Two of these, worked by air in turn, pump hot acids, peroxide mixtures and ultrapure water.

- Displace 137 mL in 21 mm, 183 strokes a minute in all. A missed signal stretches the travel to 27 mm; mid-travel is the free length.
- Liquid inside: 0.4 MPa up to 50 °C, 0.1 MPa at 180 °C. Air outside: 0.5 and 0.2 MPa.
- Fixed end: sealed to a 109 mm PTFE head with a 78.04 mm spigot. A 6.35 mm thick ring in two halves, 84 mm bore, holds it; a 5.33 mm O-ring seals it in a 111 mm register.
- Moving end: closed, between a flat plate and a 3.42 mm ring, also in two halves, 84 mm bore. Six screws on a 91 mm circle pass through spacers 4.5 mm across, 3 mm long. A 19 x 2.5 mm shaft head stands at the centre.
- The chamber is 107.5 mm across. Valves inside reach 42 mm from the head's face.
- Grooving blades cut 12 widths deep at most.
- 1,600 a year.

With 104 mm outside and 78 mm inside, the mean diameter is 91 mm: 6,504 mm² x 21 mm = 137 mL. I turn it from PTFE, which stands all the liquids and flexes.

Ten folds share the travel among 20 webs, each 1 mm thick. At the end of a working stroke each bends 10.5 / 20 = 0.53 mm, a strain of roughly 3 x 0.53 x 1 / 9.2² = 1.9%. Webs of 2 mm would double that. Fatigue life must be tested.

The grooves are 11.1 mm deep and 1.6 mm wide. A 1.1 mm blade cuts them at ten widths, with 0.5 mm left to form the 0.3 mm root radii.

The flange has a chamfer for a weld and a rebate for the O-ring. Its 7.3 mm neck leaves 0.95 mm between the holding ring and the first fold.

The end rim is 3.08 mm thick. The screws clamp the steel spacers, so the PTFE is squeezed by 0.08 mm and no more.

The part in build123d (millimetres):

```python
"""Bellows."""

from build123d import *

REGISTER_D = 111
HEAD_D = REGISTER_D - 2  # at 180 C, head and bellows flanges have grown to fill the register
WELD_VEE = 1.5
BELLOWS_D, BELLOWS_BORE = 104, 78
FOLDS, WEB, GAP, CREST, ROOT_R = 10, 1, 1.6, 1.9, 0.3  # at the stop, where the whole air pressure can stand across them, the folds are nearly shut and back one another
BELLOWS_NECK = BELLOWS_BORE + 2 * CREST
LIP_T, LIP_NECK, END_NECK = 9.1, 7.3, 4.6  # an end fold swings 0.7 toward its ring at most, and has 0.95 or more
LIP_SEAL_D = 101.85
LIP_SEAL_W = 7.1
END_D, END_T, NIP = 100, 3, 0.08  # the end rim is clamped down by NIP, to the length of the spacers
FOLD_PITCH = 2 * (WEB + GAP)
FOLDS_FROM = LIP_T + LIP_NECK
FOLDS_TO = FOLDS_FROM + FOLDS * FOLD_PITCH - GAP
BELLOWS_DEPTH, BELLOWS_L = FOLDS_TO, FOLDS_TO + END_NECK + END_T
CLAMP_PCD = 91
CLAMP_SCREWS = 6
SPACER_HOLE = 5.5
SHAFT_HEAD_T = 2.5
HEAD_ROOM_D = 24
DOWN = (Align.CENTER, Align.CENTER, Align.MAX)
CLAMP_HOLES = [tuple(p.position)[:2] for p in PolarLocations(CLAMP_PCD / 2, CLAMP_SCREWS, 30)]


def bore(*steps):
    """Cuts (diameter, depth) steps down from the current locations."""
    for d, depth in steps:
        Cylinder(d / 2, depth, align=DOWN, mode=Mode.SUBTRACT)


r, crest, neck, lip = BELLOWS_BORE / 2, BELLOWS_D / 2, BELLOWS_NECK / 2, HEAD_D / 2
rim, end, depth = BELLOWS_L - END_T - NIP / 2, BELLOWS_L + NIP / 2, crest - neck
with BuildPart() as bellows:
    with BuildSketch(Plane.XZ) as section:
        Polygon((r, 0), (lip - WELD_VEE, 0), (lip, WELD_VEE), (lip, LIP_T - LIP_SEAL_W), (LIP_SEAL_D / 2, LIP_T - LIP_SEAL_W), (LIP_SEAL_D / 2, LIP_T),
                (neck, LIP_T), (neck, FOLDS_FROM), (crest, FOLDS_FROM), (crest, FOLDS_TO), (neck, FOLDS_TO), (neck, rim), (END_D / 2, rim), (END_D / 2, end),
                (0, end), (0, BELLOWS_DEPTH), (r, BELLOWS_DEPTH), align=None)
        fillet(section.vertices().filter_by_position(Axis.X, neck - 0.1, neck + 0.1), ROOT_R)
        inner = [(r, FOLDS_FROM + WEB + GAP / 2 + k * FOLD_PITCH) for k in range(FOLDS)]
        with Locations(inner + [(crest, z + FOLD_PITCH / 2) for _, z in inner[:-1]]):
            RectangleRounded(2 * depth, GAP, ROOT_R, mode=Mode.SUBTRACT)
    revolve(axis=Axis.Z)
    with Locations((0, 0, end)):
        bore((HEAD_ROOM_D, SHAFT_HEAD_T + 0.2))
        with Locations(CLAMP_HOLES):
            bore((SPACER_HOLE, END_T + NIP))

result = bellows.part
```
